Body of a peristaltic pump. Datum: drive axis and the face of the bar it stands on.

- Gear motor behind the bar: 22 mm pilot up to +2.5, four M4 on a 35 mm circle.
- Three 24 mm rollers orbit at 28.2 mm radius. Rotating parts fill +6 to +41.2.
- Tube, 12 x 18 mm: half a turn at 36 mm radius, height +22, then straight to both ports. The rollers must pinch its two 3 mm walls to 4.8 mm.
- At each port the tube wears a clamp, and a fitting follows. The fitting has a 12.9 mm neck between collars, 49.85 to 53.35 mm from the axis. Tube and fittings go in from the front.
- A lid closes the front.
- A second pump limits the round side to 52 mm from the axis.
- Peak torque 5 N m. Chemicals, wash water.
- 20,000 a year.

The track's radius sets the pinch: 28.2 + 12 + 4.8 = 45 mm. Injection moulding in PA6-GF30 gives a stiff track with no machining, if draft is allowed for. With 0.6° the wall is at 44.8 mm on the floor and 45.0 at the tube's middle, and varies by 0.2 mm over the tube's height.

The half-round track runs on straight to the port wall, and widens there by 1.5 mm a side for the clamps. Two notches, 13 mm wide and open at the front, let the fittings drop in with the tube already on them. The wall sits between their collars.

The floor is 3 mm thick and the walls about 3.2, and the height of 43 mm clears the rotating parts by 1.8. The round side reaches 48.5 mm, inside the limit. A 22.2 mm hole centres the housing on the pilot, among four 4.5 mm screw holes. Four outside bosses, cored from below to avoid sinks, take tapping screws for the lid.

CAD program (build123d, mm):

```python
"""Pump housing."""

import math
from build123d import *

M4_CLEAR = 4.5
RACE_R = 45
PORT_WALL = 50
PUMP_H = 43
PUMP_WALL = 3
PUMP_TUBE_D = 18
PUMP_TUBE_Z = 22
PUMP_TUBE_R = RACE_R - PUMP_TUBE_D / 2
CLAMP_ROOM = 1.5
GEAR_PILOT_D = 22
GEAR_BOLT_CIRCLE = 35
LID_SCREWS = [(s * x, y) for x, y in ((53, 40), (37, -37)) for s in (1, -1)]
ON_FLOOR = (Align.CENTER, Align.CENTER, Align.MIN)
HANGING = (Align.CENTER, Align.CENTER, Align.MAX)


def level(z):
    return Plane.XY.offset(z)


def polar(radius, angle):
    return radius * math.cos(math.radians(angle)), radius * math.sin(math.radians(angle))


def bolt_circle(d, count=4, start=45):
    return [polar(d / 2, start + k * 360 / count) for k in range(count)]


def both_sides(half):
    """A closed outline from its half on the side of +Y."""
    return [*half, *((x, -y) for x, y in reversed(half) if y)]


def outline(points, plane=Plane.XY, radius=0):
    """A polygon, with rounded corners if a radius is given."""
    points = list(points)
    turn = sum(a[0] * b[1] - b[0] * a[1] for a, b in zip(points, points[1:] + points[:1]))
    with BuildSketch(plane) as sketch:
        Polygon(*(points if turn > 0 else points[::-1]), align=None)
        if radius:
            fillet(sketch.vertices(), radius)
    return sketch.sketch


def belt_round(circles, plane=Plane.XY):
    """The outline of a belt round circles (x, y, r), which are listed anticlockwise."""
    touch = []
    for (x0, y0, r0), (x1, y1, r1) in zip(circles, circles[1:] + circles[:1]):
        normal = math.atan2(y1 - y0, x1 - x0) - math.acos((r0 - r1) / math.hypot(x1 - x0, y1 - y0))
        touch += [(x + r * math.cos(normal), y + r * math.sin(normal)) for x, y, r in ((x0, y0, r0), (x1, y1, r1))]
    with BuildSketch(plane) as sketch:
        Polygon(*touch, align=None)
        for x, y, r in circles:
            with Locations((x, y)):
                Circle(r)
    return sketch.sketch


def holes(places, d, plane=Plane.XY, depth=None):
    """Holes square to the plane: right through, or down from it by a depth."""
    with Locations(plane), Locations(*places):
        Cylinder(d / 2, depth or 2000, align=HANGING if depth else Align.CENTER, mode=Mode.SUBTRACT)


def cones(places, z0, d0, z1, d1, mode=Mode.ADD):
    """Drafted bosses or cored holes, from z0 up to z1."""
    with Locations(*((x, y, z0) for x, y in places)):
        Cone(d0 / 2, d1 / 2, z1 - z0, align=ON_FLOOR, mode=mode)


GEAR_BOLTS = bolt_circle(GEAR_BOLT_CIRCLE)
PUMP_PORTS = [(PUMP_TUBE_R, PUMP_TUBE_Z), (-PUMP_TUBE_R, PUMP_TUBE_Z)]
UNION_NECK = 13


def race(grow, z):
    """The pump's room: a half-round track that runs on straight to the port wall, and widens there for the tube's clamps."""
    with BuildSketch(level(z)) as sketch:
        with Locations((0, (PORT_WALL - RACE_R) / 2)):
            Rectangle(2 * (RACE_R + grow), RACE_R + PORT_WALL + 2 * grow)
        fillet(sketch.vertices().group_by(Axis.Y)[0], RACE_R + grow - 0.05)
        add(outline([(x, y) for y, x in both_sides([(PORT_WALL - 26, RACE_R + grow), (PORT_WALL - 16, RACE_R + grow + CLAMP_ROOM), (PORT_WALL + grow, RACE_R + grow + CLAMP_ROOM)])]))
        fillet(sketch.vertices().group_by(Axis.Y)[-1], 1 + grow)
    return sketch.sketch


with BuildPart() as part:
    extrude(race(PUMP_WALL, 0), PUMP_H, taper=-0.6)
    cones(LID_SCREWS, 0, 9, PUMP_H, 9.9)
    extrude(race(-0.2, PUMP_WALL), PUMP_H, taper=-0.6, mode=Mode.SUBTRACT)
    for x, z in PUMP_PORTS:
        extrude(belt_round([(x, z, UNION_NECK / 2), (x, PUMP_H, UNION_NECK / 2 + 0.4)], Plane.XZ.offset(2 - PORT_WALL)), -8, mode=Mode.SUBTRACT)
    cones(LID_SCREWS, PUMP_H - 14, 2.6, PUMP_H, 2.9, Mode.SUBTRACT)
    cones(LID_SCREWS, 0, 5, PUMP_H - 17, 4.4, Mode.SUBTRACT)
    holes([(0, 0)], GEAR_PILOT_D + 0.2)
    holes(GEAR_BOLTS, M4_CLEAR)

result = part.part
```
